At a corner of a spraying drone's frame this piece joins a landing skid to the underside of the bottom plate. With x outward and y along from the machine's centre, and depth from the plate's underside, the skid is a 22 mm aluminium tube whose level end lies at y = 190, 22 mm deep, and runs outward from x = 123. Its foot is at x = 314 and pushes up with 480 N in a hard landing. Five M4 bolts come down through the frame's arm clamp at (151.7, 192), (192, 151.7), (176.4, 216.7), (216.7, 176.4) and (181, 181), reach 10 mm below the plate, the last one 7, and need something to screw into. A tank's side stands at x = 120. The skid must come off for repair; make 200 a year, for wet and chemicals.

The piece is both the nut for five clamp bolts and the socket for a skid, so I mill it from one block of 6061-T6. An 8 mm flange under the plate gives four of the M4 bolts at least two diameters of thread, and the shorter one 7 mm.

The socket is a boss 33 mm long, 32 wide and 43 deep. It starts at x = 123, 3 mm clear of the tank. At its outer face the landing load gives 480 N x 0.158 m = 76 N m. A plain bore would let the skid rattle, so the bore is 22.1 mm for easy entry and a 3 mm slit runs from it down through the boss.

One M4 cross bolt passes through the tube's axis and pins it. A second, 14.5 mm lower, passes under the tube and draws the slit shut. Undoing both frees the skid. The boss's lower long edges have 2 mm chamfers.

CAD program (FreeCAD, mm):

```python
"""Leg mount right."""

import math
import FreeCAD as App
import Part
from FreeCAD import Vector

ARM_Z = 460                                 # height of the arm axes
ROOT_ANGLES = (45, 135, 225, 315)
CLEAR = {3: 3.4, 4: 4.5, 5: 5.5}
LEAD_IN = 0.5
PLATE_T, PLATE_GAP = 2, 56
FLOOR_Z = ARM_Z - PLATE_GAP / 2
BELLY_Z = FLOOR_Z - PLATE_T
CLAMP_BOLT_X, CLAMP_BOLT_Y = (243, 278), 28.5
ROOT_SCREW_X = 256                          # the fifth bolt, which pins the arm's tube in its clamp; the four corner bolts draw the clamp shut
SKID_D = 22
LEG_IN = 123
LEG_Y = 190
LEG_Z = 408
MOUNT_T, MOUNT_L, MOUNT_W, MOUNT_H, MOUNT_BEVEL, LEG_BOLT_X = 8, 33, 32, 43, 2, 139
MOUNT_BORE, MOUNT_SLIT = SKID_D + 0.1, 3    # a slip fit on drawn tube to EN 754-7
LEG_BOLT_DROPS = (0, 14.5)                  # one bolt pins the skid; one below it draws the slit boss shut


def turn(x, y, angle):
    a = math.radians(angle)
    return x * math.cos(a) - y * math.sin(a), x * math.sin(a) + y * math.cos(a)


def outline(corners):
    """A closed face; a corner with a third number is rounded by it. The first corner is sharp."""
    start = Vector(corners[0][0], corners[0][1], 0)
    edges, at = [], start
    for before, (x, y, *radius), after in zip(corners, corners[1:], corners[2:] + corners[:1]):
        corner = Vector(x, y, 0)
        if radius:
            r = radius[0]
            u = (Vector(before[0], before[1], 0) - corner).normalize()
            v = (Vector(after[0], after[1], 0) - corner).normalize()
            half = u.getAngle(v) / 2
            reach = r / math.tan(half)
            first, last = corner + u * reach, corner + v * reach
            middle = corner + (u + v).normalize() * (r / math.sin(half) - r)
            edges.append(Part.LineSegment(at, first).toShape())
            edges.append(Part.Arc(first, middle, last).toShape())
            at = last
        else:
            edges.append(Part.LineSegment(at, corner).toShape())
            at = corner
    edges.append(Part.LineSegment(at, start).toShape())
    return Part.Face(Part.Wire(edges))


def seat(d, depth, origin):
    """A bore along -x from the origin, with its lead-in."""
    profile = [(0, 0), (d + 2 * LEAD_IN, 0), (d, -LEAD_IN), (d, -depth), (0, -depth), (0, 0)]
    points = [origin + Vector(x, 0, -dia / 2) for dia, x in profile]
    return Part.Face(Part.makePolygon(points)).revolve(origin, Vector(1, 0, 0), 360)


CORNER_BOLT_SPOTS = [turn(x, sy * CLAMP_BOLT_Y, a) for a in ROOT_ANGLES for x in CLAMP_BOLT_X for sy in (1, -1)]
ROOT_SCREW_SPOTS = [turn(ROOT_SCREW_X, 0, a) for a in ROOT_ANGLES]
MOUNT_SPOTS = CORNER_BOLT_SPOTS[:4] + ROOT_SCREW_SPOTS[:1]
MOUNT_EDGE = [(LEG_IN, LEG_Y - MOUNT_W / 2), (152, LEG_Y - MOUNT_W / 2, 8), (188, 139, 5), (228, 177, 5), (177, 228, 5), (155, LEG_Y + MOUNT_W / 2, 8), (LEG_IN, LEG_Y + MOUNT_W / 2)]

axis_z = LEG_Z - BELLY_Z
plate = outline(MOUNT_EDGE).extrude(Vector(0, 0, -MOUNT_T))
boss = Part.makeBox(MOUNT_L, MOUNT_W, MOUNT_H, Vector(LEG_IN, LEG_Y - MOUNT_W / 2, -MOUNT_H))
bottom_sides = [e for e in boss.Edges
                if abs(e.CenterOfMass.z + MOUNT_H) < 0.01 and abs(e.CenterOfMass.y - LEG_Y) > 1]
boss = boss.makeChamfer(MOUNT_BEVEL, bottom_sides)
mount = plate.fuse(boss).removeSplitter()

mount = mount.cut(seat(MOUNT_BORE, MOUNT_L, Vector(LEG_IN + MOUNT_L, LEG_Y, axis_z)))
mount = mount.cut(Part.makeBox(MOUNT_L, MOUNT_SLIT, MOUNT_H, Vector(LEG_IN, LEG_Y - MOUNT_SLIT / 2, axis_z - MOUNT_H)))
for x, y in MOUNT_SPOTS:
    mount = mount.cut(Part.makeCylinder(4 / 2, MOUNT_T + 5, Vector(x, y, -MOUNT_T - 5)))
for drop in LEG_BOLT_DROPS:
    mount = mount.cut(Part.makeCylinder(CLEAR[4] / 2, 2 * LEG_Y, Vector(LEG_BOLT_X, 0, axis_z - drop), Vector(0, 1, 0)))

result = mount.removeSplitter()
Part.show(result)
```
